Design the conductor that takes one phase out of an oil-filled capacitor.

- Current: 27.5 A rated, 39 A at worst, continuous.
- Outside it is an M10 stud. From the bearing face of its head, which looks up, it passes through 31.3 mm of insulators, lid and cap. Then come a 2.5 mm conical washer, an 8.4 mm nut, a 2 mm washer, a 6.35 mm busbar, washers of 4 and 2.5 mm and a second 8.4 mm nut.
- The first nut is tightened to 4 Nm, the second to 10 Nm.
- Inside, the head sits 5 mm deep in a hexagon socket 22.6 mm across flats that stops it turning.
- A 10 mm² lead with an M6 ring lug joins the head below the socket, by an M6x16 screw from the side.
- 1,800 a year.

Adding up the stack gives 65.5 mm, so the shank is 69 mm long and shows 3.5 mm of thread past the last nut.

Free-cutting brass conducts well enough: 39 A on the 58 mm² of an M10 thread is 0.7 A/mm². It is also strong enough, since 10 Nm pulls with about 5,000 N, or 86 MPa.

The stud is turned from 22.2 mm hexagon bar, so the head's key needs no milling. Each flat is 12.8 mm wide, which can also give the ring lug a flat contact face. The head is 22 mm high: the top 5 mm sits in the socket, and the M6 cross hole comes 14 mm down, clear of it. The hole goes right through, so the tap has no blind end to foul. A 1 mm chamfer starts the nuts.

As drawn, the cross hole misses the flats: it comes out at two opposite corners of the hexagon, 30° off, so the ring lug would bear on an edge and could overheat. Before the stud is made, the hole must be turned 30° about the stud's axis, so that it comes out square in the middle of two opposite flats.

CAD program (CadQuery, mm):

```python
"""Terminal stud. M10, turned from hexagon bar; the cross hole is tapped M6 for the lug screw."""

import cadquery as cq

LEAD_IN = 0.1  # chamfer of a turned end, in diameters
STUD_D, STUD_L, HEAD_FLATS, HEAD_H = 10, 69, 22.225, 22
LUG_SCREW_D = 6
LUG_DROP = 14

stud = (
    cq.Workplane("XY")
    .circle(STUD_D / 2)
    .extrude(STUD_L)
    .faces(">Z")
    .edges()
    .chamfer(LEAD_IN * STUD_D)
)
head = (
    cq.Workplane("XY")
    .polygon(6, HEAD_FLATS, circumscribed=True)
    .extrude(-HEAD_H)
    .rotate((0, 0, 0), (0, 0, 1), 30)
)
lug_hole = (
    cq.Workplane("XZ", origin=(0, 0, -LUG_DROP))
    .circle(LUG_SCREW_D / 2)
    .extrude(HEAD_FLATS, both=True)
)

result = stud.union(head).cut(lug_hole)
```
